A cable chain's moving end needs a seat beside the end of a gantry beam. Take the beam profile's right end as x = 0, and the slot along its flat top as y = 0, forward positive.

The slot takes M4 nuts. Another chain's bracket occupies it up to x = −29. The beam's top extends 39 mm forward of the slot, and a support rises 23 mm behind it. A gearbox stands on the beam's level, from x = 11.5 rightward, with its front at y = 39.5.

The chain's bracket sits 4 mm above the beam's top, on two M4 screws at x = 20 and 36, y = 64. A cable clip needs an M4 screw at x = 55, y = 59. All three are fitted from above. Allow 20 N from the chain at its pin, y = 89, reversing as the beam moves. One per robot, 300 a year.

The gearbox stands between the slot and the chain, so the plate has to go round it. An L does that flat, with no bend: a leg 29 mm wide runs forward beside the gearbox, then a foot 38 mm deep turns right in front of it. Clearances are 3.5 mm at the side and 5.5 mm at the front.

Laser-cut S355, 4 mm thick, puts the chain at the right height. A flat plate has only its thickness for stiffness, and 4 mm is about four times as stiff as 2.5 mm. Where the leg leaves the beam, 20 N at 50 mm gives about 13 MPa in bending.

Two 4.5 mm holes, 9 mm apart, fit the short free length of slot. Three 5.4 mm holes take clinch nuts, so the chain and clip screws go in from above without a spanner below. The steel is zinc plated.

CAD program (CadQuery, mm):

```python
"""Chain shelf.

The solid's origin is its front left corner, on the underside. X runs right and Y backward: the brief's x is X - 21, and its y is 83 - Y.
"""

import cadquery as cq

CLEAR = {3: 3.4, 4: 4.5, 5: 5.5}
PROFILE_BOTTOM = 5.0
SIDE_SLOT_Z = 28.0
TABLE_L = 76.0
Y_AT = 300.0
BRACKET_L = 80.0
BRACKET_T = 8.0
BEAM_BACK = Y_AT - TABLE_L / 2 + BRACKET_L - BRACKET_T
BEAM_SLOT_Y = BEAM_BACK + PROFILE_BOTTOM - SIDE_SLOT_Z
END_HOLES = (25.0, 35.0)
END_ROWS = 16.0
Y_CHAIN_X = 458.0
Y_CHAIN_MOVING = 222.0
SHELF_T = 4.0
CORNER_R = 3.0
SHELF_LEFT, SHELF_RIGHT, SHELF_FRONT, SHELF_BACK, SHELF_KNEE = 409.0, 495.0, 228.0, 320.0, (438.0, 266.0)
SHELF_SCREWS = (416.0, 425.0)
CLINCH_HOLE = 5.4
CLIP_REACH = 10.0
SHELF_CLIP_X = 485.0
LEAD_FRONT = 262.0

SHELF_NUTS = [(Y_CHAIN_X + side * END_ROWS / 2 - SHELF_LEFT, Y_CHAIN_MOVING + END_HOLES[0] - SHELF_FRONT) for side in (-1, 1)]
SHELF_CLIP = (SHELF_CLIP_X - SHELF_LEFT, LEAD_FRONT - CLIP_REACH - SHELF_FRONT)
SHELF_HOLES = [(x - SHELF_LEFT, BEAM_SLOT_Y - SHELF_FRONT) for x in SHELF_SCREWS]

corners = [(SHELF_LEFT, SHELF_FRONT), (SHELF_RIGHT, SHELF_FRONT), (SHELF_RIGHT, SHELF_KNEE[1]), SHELF_KNEE, (SHELF_KNEE[0], SHELF_BACK), (SHELF_LEFT, SHELF_BACK)]

result = (
    cq.Workplane("XY")
    .polyline([(x - SHELF_LEFT, y - SHELF_FRONT) for x, y in corners])
    .close()
    .extrude(SHELF_T)
    .edges("|Z")
    .fillet(CORNER_R)
    .faces(">Z")
    .workplane(origin=(0, 0, SHELF_T))
    .pushPoints(SHELF_HOLES)
    .hole(CLEAR[4])
    .pushPoints([*SHELF_NUTS, SHELF_CLIP])
    .hole(CLINCH_HOLE)
)
```
